Front half of a drone's tilting camera housing, please. It turns from level to straight down. Datum: middle of the tilt axis; x sideways, z up, in mm.

The back half meets it in the upright plane through the axis. Their common outline, half of it, has corners at (9.3, −10), (9.7, −0.5), (12.2, 7) and (9.4, 10). Fixed rings with 7.2 bores carry the housing, from x ±13.4 to ±16.4. On the left a fixed post, 4.6 thick, enters along the axis to x 9.

A plate glued inside has its face 7 ahead of the axis. Rings stand 1.1 proud of it: one of 7.2 at (0, −4.2), which is the camera, and two of 4.8 at (±6, 5). All three must be seen.

When landed, the ground is 12.9 below the axis. The housing may not touch it at any angle. Make 100,000 a year.

The ground sets the depth. With the face 8.5 mm ahead of the axis and its edge bevelled by 0.6 mm, the lower front edge swings at a radius of 12.64 mm. That leaves 0.26 mm to the ground at the worst angle, and 0.16 mm when the trunnions lie at the bottom of their rings, 0.1 mm low.

The shell is moulded ABS with 1.1 mm sides and a 1.5 mm face. The face has three openings that flare outward by 10°, one for each ring. The rings end 8.1 mm ahead, so they lie 0.4 mm behind the face, safe from scratches.

Each side carries half of a 7 mm trunnion, with a 10.4 mm collar that ends 0.2 mm short of the fixed ring. The joint runs through the axis, so the half trunnions leave the mould without a side core. They are bored to 4.9 mm, which lets the post in with 0.15 mm all round and still leaves a 1.05 mm wall.

The model, in CadQuery:

```python
"""Camera front shell."""

import math
import cadquery as cq

DRAFT = 1.0
HEAD_FRONT = [(9.3, -10, 1.8), (9.7, -0.5, 10), (12.2, 7, 1.4), (9.4, 10, 1.4)]  # half of it: x, z
HEAD_FACE = 8.5
HEAD_WALL = 1.1
FACE_T = 1.5
FACE_EDGE = 0.6
PANE_DRAFT = 10
PANES = [[(-7.6, -8.4, 0.8), (7.6, -8.4, 0.8), (7.8, -2, 0.8), (0, 0.9, 0.8), (-7.8, -2, 0.8)],
         *([(s * 0.9, 2.8, 0.7), (s * 8.3, 0.1, 0.7), (s * 10.3, 6.6, 0.7), (s * 8.6, 8.4, 0.7), (s * 0.9, 8.4, 0.7)][::s] for s in (1, -1))]
COLLAR_D, COLLAR_X, TRUNNION_D, TRUNNION_BORE = 10.4, 13.2, 7, 4.9
CHEEK_IN = 16.4


def both(half):
    """A whole outline from its half at +x."""
    return [*half, *((-x, *rest) for x, *rest in half[::-1])]


def outline(points, grow, y):
    """A closed wire through counterclockwise corners (x, z, radius), moved outward by grow, at y ahead of the axis."""
    spots = [cq.Vector(px, pz) for px, pz, _ in points]
    corners = []
    for k, (spot, point) in enumerate(zip(spots, points)):
        come = (spot - spots[k - 1]).normalized()
        go = (spots[(k + 1) % len(spots)] - spot).normalized()
        tip = spot + cq.Vector(come.y + go.y, -come.x - go.x) * (grow / (1 + come.dot(go)))
        r = max(point[2] + grow * math.copysign(1, come.cross(go).z), 0.2)
        half = math.acos(come.dot(go)) / 2
        corners.append((
            tip - come * (r * math.tan(half)),
            tip + (go - come).normalized() * (r * (1 / math.cos(half) - 1)),
            tip + go * (r * math.tan(half)),
        ))
    start = corners[0][0]
    wire = cq.Workplane("XZ", origin=(0, -y, 0)).moveTo(start.x, start.y)
    for (_, middle, end), after in zip(corners, corners[1:] + corners[:1]):
        wire = wire.threePointArc(middle, end).lineTo(after[0].x, after[0].y)
    return wire.close().val()


def loft(points, sections):
    """A solid through the outline at each (y, grow)."""
    return cq.Workplane(obj=cq.Solid.makeLoft([outline(points, grow, y) for y, grow in sections], True))


PLATE_Y = HEAD_FACE - FACE_T  # of the lens plate's face, ahead of the axis

slope = math.tan(math.radians(DRAFT))
pane_slope = math.tan(math.radians(PANE_DRAFT))

head = loft(both(HEAD_FRONT), [(y, -slope * y - edge) for y, edge in ((-1, 0), (HEAD_FACE - FACE_EDGE, 0), (HEAD_FACE, FACE_EDGE))])
cavity = loft(both(HEAD_FRONT), [(y, -HEAD_WALL - slope * y) for y in (-1, PLATE_Y)])

collars = cq.Workplane("YZ").circle(COLLAR_D / 2).extrude(COLLAR_X, both=True)
trunnions = cq.Workplane("YZ").circle(TRUNNION_D / 2).extrude(CHEEK_IN - 0.2, both=True)
bore = cq.Workplane("YZ").circle(TRUNNION_BORE / 2).extrude(20, both=True)
behind = cq.Workplane("XY").box(40, 20, 40).translate((0, 10, 0))

shell = head.union(collars).union(trunnions).cut(cavity).cut(bore).cut(behind)
for pane in PANES:
    shell = shell.cut(loft(pane, [(y, pane_slope * (y - HEAD_FACE)) for y in (HEAD_FACE + 0.1, PLATE_Y - 0.1)]))

result = shell
```
